- Function: takes the drive from a pinion to the hollow input sleeve of a reducer.
- Pinion: 21 teeth, module 2, 20° pressure angle, 20 mm wide, centred on the seat, 64 mm off the sleeve's axis.
- Sleeve: 60 h6 outside, 48 mm inside. The seat is 18 mm long between a shoulder and a circlip, with a keyseat for a 5 x 5 x 16 key.
- Torque on the sleeve: up to 35 N m in a stop, reversing. Speed about 1,200 rpm, in gear oil.
- The position must not creep, as it sets a robot axis.
- Hardened flanks can't be ground in our works.
- Wanted: 1,500 a year.

The centre distance fixes the teeth: 2 × 64 / 2 = 64 in all, so 43 here, with 90 mm over the tips. The face is 18 mm, the full seat, and the wider pinion covers it with 1 mm to spare at each side.

At 43 mm pitch radius, 35 N m is 814 N on the teeth. That is light enough for tempered 42CrMo4, finish-hobbed and not hardened afterwards. Quenching would distort flanks that can't be ground afterwards.

A reversing drive would work a sliding hub loose on its key. The bore is therefore ground 0.04 mm under 60 and the wheel is shrunk on. The grip carries the torque and the broached keyway only clocks the wheel. The keyway is 2.3 mm deep, which leaves about 8 mm of steel up to the tooth roots. The sides stay plain: the seat is full width, and there is no room for a hub.

The model, in CadQuery:

```python
"""Roll wheel."""

import math
import cadquery as cq

EDGE = 0.5
RING_FIT = 0.01
HUB_GRIP = 0.03
KEY_B = 5
KEY_IN_HUB = 2.3
MODULE, BACKLASH = 2, 0.08
ROLL_WHEEL_Z = 43
WHEEL_W = 18
WHEEL_BORE = 60


def tip_d(teeth):
    return MODULE * (teeth + 2)


def flank(module, teeth, angle, backlash, heights=(-0.95, -0.5, 0, 0.55, 1.1)):
    """One side of a tooth gap as (radius, angle from the gap's middle), from the root's rounding out past the tip."""
    pitch_r, angle = module * teeth / 2, math.radians(angle)
    base_r = pitch_r * math.cos(angle)
    involute = lambda a: math.tan(a) - a
    half = lambda r: (math.pi * module / 2 + backlash) / (2 * pitch_r) - involute(angle) + involute(math.acos(min(1, base_r / r)))
    return [(r, half(r)) for r in (pitch_r + module * k for k in heights)]


def spur_gaps(teeth, width):
    side = flank(MODULE, teeth, 20, BACKLASH)
    root = MODULE * (teeth / 2 - 1.25)
    one, other = ([(r * math.cos(a), way * r * math.sin(a)) for r, a in side] for way in (1, -1))
    gap = (
        cq.Workplane("XY")
        .moveTo(*one[0])
        .spline(one[1:], includeCurrent=True)
        .lineTo(side[-1][0] * 1.05, 0)
        .lineTo(*other[-1])
        .spline(other[-2::-1], includeCurrent=True)
        .threePointArc((root, 0), one[0])
        .close()
        .extrude(width)
        .val()
    )
    return cq.Workplane("XY").polarArray(0, 180 / teeth, 360, teeth).eachpoint(lambda loc: gap.moved(loc))


bore = WHEEL_BORE - HUB_GRIP - RING_FIT

gear = (
    cq.Workplane("XY")
    .circle(tip_d(ROLL_WHEEL_Z) / 2)
    .circle(bore / 2)
    .extrude(WHEEL_W)
    .edges("%CIRCLE")
    .chamfer(EDGE)
)
keyway = cq.Workplane("XY").box(bore / 2 + KEY_IN_HUB, KEY_B, 200, centered=(False, True, True))

result = gear.cut(spur_gaps(ROLL_WHEEL_Z, WHEEL_W)).cut(keyway)
```
